Please design the window over the eyes of a small toy dog. Two blue lamps shine through it from behind, yet by day it should look red.

Positions are from the neck joint, x rearward, z up. The head has a recess 0.65 mm deep, 44.6 mm wide at most, between z=19.6 and z=38.4; its lower edge follows the muzzle. Two openings on the centreline, 5.4 mm wide and 2.2 mm high, lead to catches inside. The upper catch has its edge at z=35.8 and its back at x=−15.2, and holds upward. The lower one is at z=27.0 and x=−19.5, and holds downward. A black eye mask behind has a 1.5 mm hole near each outer corner, at y=±20.7, z=28.6, where the recess has no floor.

It is fitted from the front in one push, without tools or glue, and must stay on and whole when the toy falls 850 mm. 200,000 a year.

Clear, tough and springy enough to snap in: that points to polycarbonate, tinted a pale red that still lets the blue lamps through.

The window is 1.1 mm thick and follows the face. It stands about 0.5 mm proud of the head's skin. The gap round its rim is about 0.12 mm at the top centre and narrows to 0.06 mm at the outer ends, as the rim leans toward a point behind; to the muzzle it is 0.1 mm.

Two tabs on the centreline hold it. Each is 5 mm wide and 1.2 mm thick with a 0.45 mm barb. The upper barb points up and the lower one down, so the tabs bend towards each other going in and grip apart. Their tips are bevelled for a one-push fit, and their flanks taper for the mould.

With both tabs in the middle, the ends could shift. A 1.2 mm peg at each outer corner enters the eye mask's hole and keeps them in line.

The part in build123d (millimetres):

```python
"""Visor."""

from functools import cache
from math import comb, cos, pi, radians, sin, sqrt, tan
from build123d import *

DRAFT, PIN_DRAFT, SHUT_OFF = 1.0, 0.7, 4.0  # walls; pins and ribs; edges where the mould's halves meet
GAP = 0.1  # round a piece that is let into another
REACH = 40  # a cut or a rib that runs right through
DECK_X, DECK_LEAN = -20.5, 9.0  # the flat that the muzzle sits on


def deck(z):
    """The point (x, z) of the muzzle's flat at that height."""
    return DECK_X - z * tan(radians(DECK_LEAN)), z


HEAD_SEAM = (0, 0.9, 0, 48.4, 24.7, -0.23, 0.1, 0)
FACE = (HEAD_SEAM,
        (-6.2, 1.1, -7.8, 47.4, 24.6, -0.23, 0.09, 0),
        (-10.4, 0.6, -16.3, 44.8, 23.6, -0.23, 0.09, 0),
        (-18.7, 3.8, -19.9, 36.5, 21.8, -0.22, 0.07, 0),
        (*deck(4.8), *deck(27.2), 16.5, -0.18, 0.03, 0))
MUZZLE = ((*deck(4.2), *deck(27.2), 16.8, -0.18, 0.03, 0),
          (-24.7, 4.3, -26.3, 26.6, 16.6, -0.1, 0.01, 0),
          (-30.8, 6.7, -32.1, 25.2, 8.7, -0.05, 0, 0),
          (-31.42, 15.2, -31.52, 16.7, 0.7, 0, 0, 0))
CHEST_FROM = -15.0
CHEST_R = 14.0
GIRTH = (-23.7, 0, 25.7, 0, 14.4, 0, 0.17, 1)
SECTIONS = 12
TURNS = [radians(turn) for turn in range(0, 360, 15)]  # the points round a section
VISOR_OUTLINE = ((-20.3, 0, 35.5), (-19.9, 3, 35.8), (-18.4, 7, 37.2), (-15.5, 12, 38.4), (-12.2, 16.6, 37.3), (-10.7, 19.9, 33.6), (-11.1, 21.8, 28.8),
                 (-13.1, 22.3, 24.6), (-16.6, 21.5, 21.3), (-20.6, 18.8, 19.6), (-23.6, 14, 19.8), (-23.8, 7, 21), (-23.9, 0, 21.5))
VISOR_APEX = (12, 0, 28)  # its rim leans toward this point
VISOR_THICK = 1.1
VISOR_SUNK = 0.65
TAB_WIDE, TAB_THICK, TAB_BARB, TAB_NOSE = 5.0, 1.2, 0.45, 1.6
VISOR_TABS = ((35.7, 1, -21.5, -15.2), (27.1, -1, -24.4, -19.5))  # z of the barb's side, the way it points, x of root and catch
VISOR_PEG_AT, VISOR_PEG_D, VISOR_PEG_X = (20.7, 28.6), 1.2, -9.6
X, Y, Z = Vector(1, 0, 0), Vector(0, 1, 0), Vector(0, 0, 1)
ON = (Align.CENTER, Align.CENTER, Align.MIN)
SIDES = (-1, 1)


def blend(rows, t):
    """The row at t, from 0 to 1, along a set of control rows."""
    n = len(rows) - 1
    return [sum(comb(n, k) * t**k * (1 - t) ** (n - k) * size for k, size in enumerate(column)) for column in zip(*rows)]


def chest(x):
    """A rise of the skin at x; the skins of this part take none of it (the last number of their rows is 0)."""
    return CHEST_R - sqrt(CHEST_R**2 - max(CHEST_FROM - x, 0) ** 2)


def egg_point(row, turn):
    x0, z0, x1, z1, half, egg, full, _ = row
    swell = 1 + full * sin(2 * turn) ** 2
    along = (1 + swell * cos(turn)) / 2
    return Vector(x0 + (x1 - x0) * along, half * sin(turn) * (1 + egg * cos(turn)) * swell, z0 + (z1 - z0) * along)


def skin_point(rows, t, turn):
    row = blend(rows, t)
    return egg_point(row, turn) + Z * row[-1] * chest(egg_point(GIRTH, turn).X)


def skin_normal(rows, t, turn, step=1e-3):
    """The way that points out of the skin."""
    def across(t, turn):
        return (skin_point(rows, t + step, turn) - skin_point(rows, t, turn)).cross(skin_point(rows, t, turn + step) - skin_point(rows, t, turn - step))

    return across(t, turn).normalized() * (1 if across(0, pi / 2).Y > 0 else -1)


def under(rows, t, turn, inset):
    return skin_point(rows, t, turn) - skin_normal(rows, t, turn) * inset


def section(rows, t, inset=0.0):
    """The points of one section, so far under the skin."""
    return [under(rows, t, turn, inset) for turn in TURNS]


def flattened(points):
    """An end section, laid flat to close the loft."""
    plane = Plane(sum(points, Vector()) / len(points), z_dir=(points[0] - points[len(points) // 2]).cross(Y))
    return [p.project_to_plane(plane) for p in points]


def loop(points):
    """A smooth closed line through the points of a section, in two halves."""
    half = len(points) // 2
    ways = [((points[k + 1] - points[k - 1]) * 8 - (points[k + 2] - points[k - 2])) / 12 for k in (0, half)]
    return Wire([Edge.make_spline(run, ends, parameters=list(range(half + 1)), scale=False)
                 for run, ends in ((points[:half + 1], ways), (points[half:] + points[:1], ways[::-1]))])


@cache
def dome(rows, inset=0.0, start=0.0):
    """The solid within a skin, or within a face so far under it, from section start on."""
    rings = [section(rows, start + (1 - start) * k / SECTIONS, inset) for k in range(SECTIONS + 1)]
    return Solid.make_loft([loop(points) for points in [flattened(rings[0])] + rings[1:-1] + [flattened(rings[-1])]])


def face(inset=0.0):
    """The front of the head from the seam to the muzzle's flat; a face under it runs on past the seam."""
    return dome(FACE, inset, -0.05 if inset else 0)


def grown(points, by):
    """A closed outline that runs clockwise, moved outward by so much."""
    points = [Vector(p) for p in points]
    return [p + Z.cross((after - before).normalized()) * by for before, p, after in zip(points[-1:] + points, points, points[1:] + points[:1])]


def outline(points, by=0.0):
    """A sketch within a smooth closed line."""
    with BuildSketch() as sketch:
        with BuildLine():
            Spline(*grown(points, by), periodic=True)
        make_face()
    return sketch.sketch


def from_behind(rows, by=0.0):
    """The first section of a part of the head, as a sketch in y and z."""
    return outline([(p.Y, p.Z) for p in section(rows, 0)], by)


def pair(x, y, z):
    return [Vector(x, side * y, z) for side in SIDES]


def pins(spots, way, d, length=REACH, draft=DRAFT):
    """Round bosses, or their holes: d across at each spot, and widening by the draft along way."""
    with BuildPart() as part:
        with Locations(*[Plane(spot, z_dir=way).location for spot in spots]):
            if draft:
                Cone(d / 2, d / 2 + length * tan(radians(draft)), length, align=ON)
            else:
                Cylinder(d / 2, length, align=ON)
    return part.part


def rib(plane, size, length=REACH, draft=PIN_DRAFT):
    """A block of that size on the plane, widening by the draft along its normal."""
    more = 2 * length * tan(radians(draft))
    with BuildPart() as part:
        with BuildSketch(plane):
            Rectangle(*size)
        with BuildSketch(plane.offset(length)):
            Rectangle(size[0] + more, size[1] + more)
        loft()
    return part.part


def facing(way, at):
    """A plane through at that looks along x (sketched in y and z) or along z (sketched in x and y)."""
    return Plane(at, x_dir=Y if abs(way.X) else X, z_dir=way)


def visor_cone(by=0.0):
    """All that lies within the visor's rim; below, the rim follows the muzzle."""
    apex = Vector(VISOR_APEX)
    rim = [Vector(x, side * y, z) - apex for side in SIDES for x, y, z in VISOR_OUTLINE[::side][:-1]]
    rim = grown([(p.Y * REACH / -p.X, p.Z * REACH / -p.X) for p in rim], by)
    with BuildPart() as part:
        add(Solid.make_loft([loop([apex + Vector(-REACH, p.X, p.Y) * share for p in rim]) for share in (0.4, 1)], ruled=True))
        with BuildSketch(Plane.YZ):
            add(from_behind(MUZZLE, -by - GAP / 2))
        extrude(amount=-REACH, mode=Mode.SUBTRACT)
    return part.part


with BuildPart() as visor:
    add(visor_cone(-1.5 * GAP))
    with BuildPart(mode=Mode.SUBTRACT):
        add(face(VISOR_SUNK - GAP / 2))
        add(pins(pair(VISOR_PEG_X, *VISOR_PEG_AT), -X, VISOR_PEG_D, 10, PIN_DRAFT), mode=Mode.SUBTRACT)
    for z, way, root, catch in VISOR_TABS:  # snap tabs
        with BuildPart():
            with BuildSketch(Plane.XZ):
                Polygon((root, z), (catch + GAP, z), (catch + GAP, z + way * TAB_BARB), (catch + 5 * GAP, z + way * TAB_BARB),
                        (catch + TAB_NOSE, z - way * GAP), (catch + TAB_NOSE, z - way * (TAB_THICK - GAP)), (root, z - way * TAB_THICK), align=None)
            extrude(amount=TAB_WIDE, both=True)
            add(rib(facing(X, (root, 0, z)), (TAB_WIDE, TAB_WIDE), 10, -SHUT_OFF), mode=Mode.INTERSECT)
    add(face(VISOR_SUNK - GAP / 2 - VISOR_THICK), mode=Mode.INTERSECT)

result = visor.part
```
